Needed: 60 covers a year for the electronics hatch in a spraying drone's upper deck. The batteries lie on top of it. The datum is the hatch's centre, nose at −y.

- The hatch is an octagon, 136 mm across flats.
- A soft seal lies between deck and cover.
- M3 nuts sit in the deck at (0, −77), (0, 80) and (±83, 0).
- Two batteries, each 76 × 190 mm and 1.6 kg, lie lengthwise at x = ±38.5 with their middle at y = 10. A 2 mm rubber mat goes under them. A landing at 3 g presses with 94 N.
- Battery straps rise at x = ±76.5, 20 mm wide, at y = −45 and y = 65.
- Sockets and screw heads leave free room from y = −98 to y = 105.
- The cover must keep out spray drift and come off with a hex key.

The cover has to seal the hatch and give the batteries a flat bed. I cut it from 1.5 mm 6061-T6 sheet and anodise it. The thin sheet is enough because the batteries are longer than the opening and bridge it, so most of their 94 N goes down over the deck around it.

The main outline is 152 × 188 mm with 6 mm corners, centred at y = 10 under the batteries. It overlaps the opening by 8 mm at the sides and at least 16 mm at front and rear, which is the seal's width. The sides stop 0.5 mm short of the straps.

The two side screws lie outside that width. Rounded ears 14 mm wide reach them at y = 0, between the straps, and 3 mm fillets blend them into the sides. All four holes are 3.4 mm. Low button heads on the centre line disappear into holes in the 2 mm mat.

CAD program (CadQuery, mm):

```python
"""Hatch lid."""

import cadquery as cq

M3_CLEAR = 3.4
COVER = (152, 188)
COVER_R = 6
COVER_EAR = 14
COVER_SCREWS = [(0, -77), (0, 80), (-83, 0), (83, 0)]
LID_T = 1.5
PACK_Y = 10

ears = cq.Workplane("XY").slot2D(2 * COVER_SCREWS[-1][0] + COVER_EAR, COVER_EAR).extrude(LID_T)

result = (
    cq.Workplane("XY", origin=(0, PACK_Y, 0))
    .rect(*COVER)
    .extrude(LID_T)
    .edges("|Z")
    .fillet(COVER_R)
    .union(ears)
    .edges("|Z")
    .edges(
        cq.selectors.BoxSelector(
            (-COVER[0] / 2 - 1, -COVER_EAR, -1),
            (COVER[0] / 2 + 1, COVER_EAR, LID_T + 1),
        )
    )
    .fillet(COVER_R / 2)
    .faces(">Z")
    .workplane(origin=(0, 0, 0))
    .pushPoints(COVER_SCREWS)
    .hole(M3_CLEAR)
)
```
